This cover closes the front half of a machine bed's long side, 100 a year. Take x from the end of the neighbouring rear panel and heights from the floor; another cover begins at x 1943. The panel's outer face must lie 40 mm outside the bed's side wall. The bed offers a level top at 450 mm, with M6 threads 25 mm in from the wall at x 307, 671, 1035, 1399 and 1763. A raised seat on it begins 52 mm in from the wall, and a moving guard passes 457 mm above the floor. A trim piece is carried on five spacers with 7.1 mm shanks: at x 1225, height 425; x 1325, height 220; and x 1875, heights 428, 325 and 220. The wall must be covered down to its lower tube, whose top is at 130 mm.

The bed gives threads only on its top, so the panel hangs from there. It is 2 mm DC01, laser-cut and folded, 1940 mm long, with seams of 2 mm behind and 1 mm in front.

A 78 mm flange at the top lies on the bed and reaches the screws, 65 mm from the outer face. It ends 14 mm short of the raised seat. Its upper face is at 452 mm, so the guard at 457 mm passes.

The face falls straight to 195 mm. There a 27° crease turns the last 76 mm inward, down to about 127 mm. This covers the wall to just below the lower tube's top, brings the foot to about 4 mm from the wall and stiffens the long free edge, which has no screws.

Five 7.1 mm holes take the trim's spacers, pressed in from inside. All holes are cut with the blank.

The model, in FreeCAD:

```python
"""Front side panel. It runs on behind the corner trim and shows through its slots.

The origin is the rear end of its top outer edge, at the brief's x 2 and height 452; y runs inward and z up.
Places along x in the constants are 1875 more than the brief's.
"""

import math
import FreeCAD as App
import Part
from FreeCAD import Vector

X, Y, Z = Vector(1, 0, 0), Vector(0, 1, 0), Vector(0, 0, 1)
CLEAR = {4: 4.5, 5: 5.5, 6: 6.6, 8: 9, 10: 11, 12: 13.5}
STANDOFF_HOLE = 7.1
LENGTH = 4000
HALF_WIDTH = 1000
COVER_DEPTH = 180
SHEET = 2
PANEL_SEAM = 1876
PANEL_CREASE = 195
PANEL_FLANGE = 78
PANEL_BEVEL = (76, 27)
TRIM_SIDE_STUDS = [(3100, 425), (3200, 220), (3750, 428), (3750, 220), (3750, 325)]
BED_REAR, BED_FRONT = COVER_DEPTH, LENGTH - COVER_DEPTH
GIRDER_TOP = 450
PANEL_PITCH = 364
PANEL_SCREW_X = [BED_REAR + PANEL_PITCH * (k + 0.5) for k in range(10)]
PANEL_SCREW_Y = 935


def span(ends):
    return ends[1] - ends[0]


def drill(shape, points, way, d, depth):
    return shape.cut([Part.makeCylinder(d / 2, depth, p, way) for p in points])


def setback(t, angle):
    """From the sharp corner of the outer face to the start of a bend of one thickness' radius."""
    return 2 * t * math.tan(math.radians(angle / 2))


def rim(centre, radius, angle):
    """Point on a bend, at an angle upward from the outer face's side."""
    a = math.radians(angle)
    return centre + Vector(0, -radius * math.cos(a), radius * math.sin(a))


def skin(radius):
    """Edges of one face of the sheet in section, from the top flange's tip to the bevel's, with the bends' radius on that face."""
    depth, angle = PANEL_BEVEL
    top_back, bevel_back = setback(SHEET, 90), setback(SHEET, angle)
    top = Vector(0, 2 * SHEET, -top_back)
    crease = Vector(0, 2 * SHEET, PANEL_CREASE - PANEL_TOP + bevel_back)
    slope = Vector(0, math.sin(math.radians(angle)), -math.cos(math.radians(angle)))
    a, b, c = [rim(top, radius, v) for v in (90, 45, 0)]
    d, e, f = [rim(crease, radius, -v) for v in (0, angle / 2, angle)]
    start = a + Y * (PANEL_FLANGE - top_back)
    end = f + slope * (depth - bevel_back)
    edges = [
        Part.LineSegment(start, a).toShape(),
        Part.Arc(a, b, c).toShape(),
        Part.LineSegment(c, d).toShape(),
        Part.Arc(d, e, f).toShape(),
        Part.LineSegment(f, end).toShape(),
    ]
    return edges, start, end


PANEL_TOP = GIRDER_TOP + SHEET


def panel_screws(shape, ends):
    points = [Vector(x - ends[0], HALF_WIDTH - PANEL_SCREW_Y, 0) for x in PANEL_SCREW_X if ends[0] < x < ends[1]]
    return drill(shape, points, -Z, CLEAR[6], SHEET)


FRONT_PANEL = (PANEL_SEAM + 1, BED_FRONT - 3)

outer, outer_start, outer_end = skin(2 * SHEET)
inner, inner_start, inner_end = skin(SHEET)
section = Part.Wire(
    outer
    + [Part.LineSegment(outer_end, inner_end).toShape()]
    + inner[::-1]
    + [Part.LineSegment(inner_start, outer_start).toShape()]
)
part = Part.Face(section).extrude(X * span(FRONT_PANEL))
part = panel_screws(part, FRONT_PANEL)
part = drill(part, [Vector(x - FRONT_PANEL[0], 0, z - PANEL_TOP) for x, z in TRIM_SIDE_STUDS], Y, STANDOFF_HOLE, SHEET)

result = part
Part.show(result)
```
